- A bar through the carrier of a liftable camera head. One levelling link pivots on each end.
- Datum: the carrier's mid-plane.
- The carrier is 68 mm wide and will be bored to suit the bar, up to 13 mm: the edge of a lid on the carrier's side lies 6.5 mm from the bar's axis. The bar does not turn in it.
- Each link is 4.76 mm thick, with its inner face 59.5 mm from the datum. Its plastic bush has a 10.04 mm bore and a 1 mm flange on the inner side.
- A 15 mm washer with a 5.3 mm hole keeps each link on.
- Links swing through 74° and must stay free.
- Worst case, 100 N down on the camera's nose with the lift lowered: about 360 N on each link, across the bar.
- Sewage, grit, hosing. 150 a year.

Bending is the load to check. Each link pulls about 28 mm outside the carrier, so 360 N gives 10.1 N m. On a 12.7 mm bar that is 50 MPa, or 100 MPa if one link took the whole load, still about half the yield of 316 stainless. The size is sold as ground bar, so the long middle needs no machining and goes straight into the bored carrier.

Only the ends are turned, to 9.96 mm, which gives the bushes 0.08 mm of running play. The step leaves a 1.4 mm shoulder for the bush's flange to run against.

Shoulders stand 58.4 mm from the middle and the ends at 64.46 mm. Flange and link fill 5.76 mm of those 6.06 mm, so tightening the washer against the bar's end leaves the link 0.3 mm of side play. An M5 thread, 10 mm deep, in each end takes the washer's screw.

The model, in build123d:

```python
"""Crossbar."""

from build123d import *

PITCH = {2: 0.4, 2.5: 0.45, 3: 0.5, 4: 0.7, 5: 0.8, 6: 1}
LEAD_IN = 0.3
PLAY = 0.04
LINK_X = 59.5
LINK_THICK = 4.76
CROSSBAR_D = 12.7
X, Y, Z = Vector(1, 0, 0), Vector(0, 1, 0), Vector(0, 0, 1)
BELOW = (Align.CENTER, Align.CENTER, Align.MAX)
CUT = Mode.SUBTRACT


def at(point, out=Z, x=None):
    """A place on a face: its z points out of the metal."""
    return Location(Plane(point, x_dir=x or (Y if abs(out.X) > 0.9 else X), z_dir=out))


def drilled(places, d, depth):
    with Locations(*places):
        Cylinder(d / 2, depth, align=BELOW, mode=CUT)


def tapped(places, d, depth):
    """A blind thread, drilled three pitches deeper."""
    drilled(places, d, depth)
    drilled(places, d - PITCH[d], depth + 3 * PITCH[d])


def turned(*corners, plane=Plane.XZ, mode=Mode.ADD):
    """Revolves an outline of (diameter, height) corners; a third number chamfers its corner."""
    spots, points = [Vector(c[0] / 2, c[1]) for c in corners], []
    for k, (spot, corner) in enumerate(zip(spots, corners)):
        beside = (spots[k - 1], spots[(k + 1) % len(spots)])
        points += [spot + (b - spot).normalized() * corner[2] for b in beside] if len(corner) > 2 else [spot]
    outline = Wire.make_polygon([plane.from_local_coords(p) for p in points])
    revolve(Face(outline), Axis(plane.origin, plane.y_dir), mode=mode)


def stepped_pin(d, shoulder, end_d, end):
    """A pin with a thinner, tapped end on both sides."""
    turned((0, -end), (end_d, -end, LEAD_IN), (end_d, -shoulder), (d, -shoulder, 0.2), (d, shoulder, 0.2), (end_d, shoulder), (end_d, end, LEAD_IN), (0, end))
    tapped([at((0, 0, s * end), Z * s) for s in (-1, 1)], 5, 10)


with BuildPart() as part:
    stepped_pin(CROSSBAR_D, LINK_X - 1.1, 10 - PLAY, LINK_X + LINK_THICK + 0.2)

result = part.part
```
